Design the ball of a three-way diverter valve for oil at 400 bar; the yearly need is 20,000.

Datum is the ball's centre. Plastic seats face it on the left and right, each with a 10 mm opening whose lip, before squeeze, stands 9.76 mm from the centre; aim for 0.08 to 0.09 mm of squeeze. The inlet is in front and has no seat. In one position oil goes from front to right with the left shut, and 90 degrees clockwise from above it goes from front to left. The passage is 10 mm.

A stem drives it from above through a tang 3.6 mm thick and 11.9 mm wide, pointing left to right in the first position. The tang ends 7.75 mm above the centre, and the stem's collar starts at 10 mm. The ball slides onto it from the right through a 22.5 mm bore. Torque is 7.4 Nm. Pressure must be free to push the ball 0.2 mm sideways onto the shut seat, with 5.8 kN.

Squeeze and entry bore together settle the diameter: 22 mm in steel plus 0.04 mm of hard chrome all round gives 0.085 mm at each lip and still passes 22.5 mm.

Two 10 mm bores, to the right and to the front, run 3.5 mm past the centre so that they meet fully. The left side stays blank. Their edges are broken by 0.3 mm to spare the seats.

The top is cut flat at 9.75 mm, just under the collar. Across it runs a slot 4.1 mm wide with its floor at 7.5 mm, open at both ends so that the ball slides onto the tang. Its play is there to let the ball float in the second position, where pressure pushes across the slot. That width is milled before chroming: 0.04 mm of chrome on each flank cuts the play from 0.5 to 0.42 mm, so the ball can move 0.21 mm each way and gets the 0.2 mm it needs. A 4 mm slot would leave it only 0.16 mm. The floor lies outside the band where the seats touch.

The tang bears on only 2 mm of height, at about 170 MPa or somewhat more near its ends. That calls for toughened 42CrMo4, turned, drilled and slotted, then ground, chromed and polished.

The model, in build123d:

```python
"""Ball."""

from math import radians, sqrt, tan
from build123d import *

EDGE = 0.3
BORE = 10  # DN10
DRILL_POINT = 140  # carbide drills
BALL_D, BALL_OVERRUN = 22, 3.5  # each bore runs past the centre
BALL_MOUTH = sqrt(BALL_D**2 - BORE**2) / 2
SLOT_W, SLOT_FLOOR, BALL_TOP = 4.1, 7.5, 9.75  # chrome narrows the slot by 0.08; it lies outside the seats' track; the crown is flat


def drilled(d, depth):
    """Half section of a drilled hole's end, as (radius, height) below a face."""
    return [(d / 2, -depth), (0, -depth - d / 2 / tan(radians(DRILL_POINT / 2)))]


def turned(*points):
    """A solid of revolution about Z from its half section, as (radius, height)."""
    with BuildPart() as solid:
        with BuildSketch(Plane.XZ):
            Polygon(*points, align=None)
        revolve(axis=Axis.Z)
    return solid.part


passage = turned((0, BALL_D / 2), (BORE / 2 + EDGE, BALL_D / 2), (BORE / 2 + EDGE, BALL_MOUTH),
                 (BORE / 2, BALL_MOUTH - EDGE), *drilled(BORE, BALL_OVERRUN))
with BuildPart() as ball:
    Sphere(BALL_D / 2, rotation=(0, 0, 135))
    with Locations(Plane.YZ, Plane.XZ):
        add(passage, mode=Mode.SUBTRACT)
    split(bisect_by=Plane.XY.offset(BALL_TOP), keep=Keep.BOTTOM)
    with BuildSketch(Plane.XY.offset(SLOT_FLOOR)):
        Rectangle(BALL_D, SLOT_W)
    extrude(amount=BALL_D / 2, mode=Mode.SUBTRACT)

result = ball.part
```
